A floor roller is a tube driven from one end. This plug closes that end and takes the drive. The datum is the tube's end face, and lengths run outward.

- The tube is ABS, 20 mm outside and 17 mm inside. A rubber sleeve over it, 23.6 mm across at its base, ends at the same face.
- The driving gear has a square socket, 6.15 mm across at its mouth, which narrows by 0.6° on each side. Its mouth is at 2.0 mm and its floor at 11.2 mm.
- The housing round that socket is 22 mm across and also starts at 2.0 mm. Flush with its face sits the gear's ball bearing, 12 × 18 × 4 mm, with a rubber seal on each side. Hair must not find its way in there.
- The torque is 0.07 N m in use and 0.25 N m in a jam.
- The user pulls the roller out by hand and pushes it back without looking.

ABS bonds well to the ABS tube, so the plug is moulded in the same plastic and glued in. A hollow spigot goes 8 mm into the bore. In a jam the glue sees 250/(8.5 × 426 mm²), or 0.07 MPa.

Outside stands a 6 mm square peg that ends at 9.4 mm, so 7.4 mm of it lies in the socket and 1.8 mm is left to the floor. It tapers like the socket, and its tip is chamfered, so it finds its way in by feel. Taken as solid, the square carries 4.8 × 250/6³ = 5.6 MPa in the jam. A 2.7 mm hole up its middle keeps the walls even in the mould and changes that little.

Between the two is a 27 mm flange, 1.3 mm thick. It stops the sleeve from creeping outward and leaves a gap of only 0.7 mm before the housing, which hair has to cross to reach the bearing. A hair is about 0.1 mm thick, so the gap hinders it but doesn't stop it. The bearing's seal has to keep it out, and what winds round the peg must be picked off when the roller is out.

The part in CadQuery (millimetres):

```python
"""Drive plug."""

import cadquery as cq

DRAFT = 1.0
LEAST_DRAFT = 0.6
ROLLER_L = 160
CORE_D = 20
CORE_WALL = 1.5
SQUARE = 6
PEG_END = 89.4


def roller_plug():
    """Flange and spigot of an end plug; the core ends at z = 0."""
    bore = CORE_D - 2 * CORE_WALL - 0.06
    pocket = (
        cq.Workplane("XY", origin=(0, 0, -8))
        .circle((bore - 3) / 2)
        .extrude(7.5, taper=DRAFT)
    )
    return (
        cq.Workplane("XY")
        .circle((CORE_D + 7) / 2)
        .extrude(1.3)
        .faces("<Z")
        .workplane()
        .circle(bore / 2)
        .extrude(8, taper=LEAST_DRAFT)
        .cut(pocket)
    )


peg_top = PEG_END - ROLLER_L / 2

peg = (
    cq.Workplane("XY", origin=(0, 0, 1.3))
    .placeSketch(cq.Sketch().rect(SQUARE, SQUARE).vertices().fillet(0.6))
    .extrude(peg_top - 1.3, taper=LEAST_DRAFT)
    .faces(">Z")
    .edges()
    .chamfer(0.4)
)

# Cored hole, drafted
pilot = (
    cq.Workplane("XY", origin=(0, 0, -0.5))
    .circle((2.6 + 0.1) / 2)
    .extrude(peg_top - 1.8 + 0.5, taper=LEAST_DRAFT)
)

result = roller_plug().union(peg).cut(pilot)
```
